Design the cover round the rear chassis, 100 a year. It must come off for service without unplugging anything. Heights are from the floor, widths from the centre plane, lengths forward from two M4 standoffs that meet the rear wall's inside (85 either side, 160 high).

Above is a 4 mm plate, underside at 315, with keyholes at 211 either side, 67.5, 182.5 and 297.5 forward; their 6 mm slots run 12 mm rearward into 9.5 mm eyes. The cabinet above is 450 wide. Chassis plates reach 222 either side, 341.5 forward. Round wheel covers, radius 137, are centred 459.5 forward, 187 high.

Reachable from behind: a 100 × 30 contact block, centred, 160 high; at 212 high a 25 mm switch, 40 to the robot's right, and 22 mm sensors at centre and 78 either side; a hand pocket 120 wide, its floor's top at 242, open up to the plate.

Everything wired stays on the chassis, so this is only a shell with openings. I fold it as a U from 1.5 mm 5052-H32 aluminium, laser cut and powder coated. At about 1 kg one person can hold it while hooking it on.

It is 450 mm wide to match the cabinet, 343 mm long, and its walls run from 116 to 311 mm above the floor. Along each side a 25 mm flange turns inward at 314 mm, 1 mm under the plate. Three 4.2 mm holes in each take shoulder screws that hang in the keyholes. The box slides forward 12 mm, and two screws through the rear wall into the standoffs lock it.

The openings leave 1.5 mm round block and sensors and 2.5 mm round the switch. The hand opening is 110 mm wide and open at the top. The side walls' front edges are scalloped to a radius of 139.5 mm, 2.5 mm clear of the wheel covers.

The part in CadQuery (millimetres):

```python
"""Lower box.

z is the height from the floor, +x the robot's left, and y runs rearward: the standoffs meet the rear wall's inside at y = 602.5.
"""

import cadquery as cq

SIDES = (1, -1)  # left, right
CLEAR = {3: 3.4, 4: 4.5, 5: 5.5, 6: 6.6, 8: 9, 10: 11}  # clearance holes
POD_Y = 143
POD_Z = 187
POD_R = 137
CABINET_HALF = 225
BOX_FRONT, BOX_REAR, BOX_LOW, BOX_T = 261, 604, 116, 1.5
FLOOR_T = 4
TOP_Z = 315
TOP_FACE = TOP_Z + FLOOR_T
BOX_PIN = (5.5, 5)
BOX_TOP = TOP_FACE - BOX_PIN[1]
BOX_SCREWS = [(s * 211, y) for s in SIDES for y in (305, 420, 535)]
DOCK_Z = 160
BOX_LOCKS = [(s * 85, 0) for s in SIDES]
ROW_Z, SWITCH_X, REAR_EYES = 212, -40, (78, -78, 0)  # over the dock: the main switch; two sonars and the dock's receiver
DOCK_TOP = 240
POCKET_W = 120
POCKET_T = 2
RETURN = 25


def block(low, high):
    """A box between two opposite corners."""
    size = [b - a for a, b in zip(low, high)]
    return cq.Workplane("XY", origin=low).box(*size, centered=False)


half, high = CABINET_HALF, BOX_TOP - 2 * BOX_T

# side and rear walls, bent from one sheet
inside = (
    block((BOX_T - half, BOX_FRONT, BOX_LOW), (half - BOX_T, BOX_REAR - BOX_T, high))
    .edges("|Z and >Y")
    .fillet(BOX_T)
)
box = (
    block((-half, BOX_FRONT, BOX_LOW), (half, BOX_REAR, high))
    .edges("|Z and >Y")
    .fillet(2 * BOX_T)
    .cut(inside)
)

# returns along the top of the side walls
front, rear = BOX_SCREWS[0][1] - 30, BOX_SCREWS[2][1] + 30
under = (
    block((half - RETURN, front, high - 5), (half - BOX_T, rear, BOX_TOP - BOX_T))
    .edges("|Y and >X and >Z")
    .fillet(BOX_T)
)
flange = (
    block((half - RETURN, front, high - 5), (half, rear, BOX_TOP))
    .edges("|Y and >X and >Z")
    .fillet(2 * BOX_T)
    .cut(under)
)
box = box.union(flange).union(flange.mirror("YZ"))

pod = cq.Workplane("YZ").center(POD_Y, POD_Z).circle(POD_R + 2.5).extrude(2 * half, both=True)
screws = (
    cq.Workplane("XY", origin=(0, 0, BOX_TOP))
    .pushPoints(BOX_SCREWS)
    .circle(4.2 / 2)
    .extrude(3, both=True)
)
box = box.cut(pod).cut(screws)

# round the contact block, the hand pocket, the switch and the sensors, and for the two lock screws
for length, width, z, radius in (
    (103, 33, DOCK_Z, 2),
    (POCKET_W - 10, 2 * (high - DOCK_TOP - POCKET_T), high, 8),
):
    opening = (
        cq.Workplane("XZ", origin=(0, BOX_REAR, z))
        .rect(length, width)
        .extrude(5)
        .edges("|Y")
        .fillet(radius)
    )
    box = box.cut(opening)

for diameter, z, row in (
    (CLEAR[4], DOCK_Z, [x for x, _ in BOX_LOCKS]),
    (30, ROW_Z, [SWITCH_X]),
    (25, ROW_Z, REAR_EYES),
):
    drills = (
        cq.Workplane("XZ", origin=(0, BOX_REAR, 0))
        .pushPoints([(x, z) for x in row])
        .circle(diameter / 2)
        .extrude(5)
    )
    box = box.cut(drills)

result = box
```
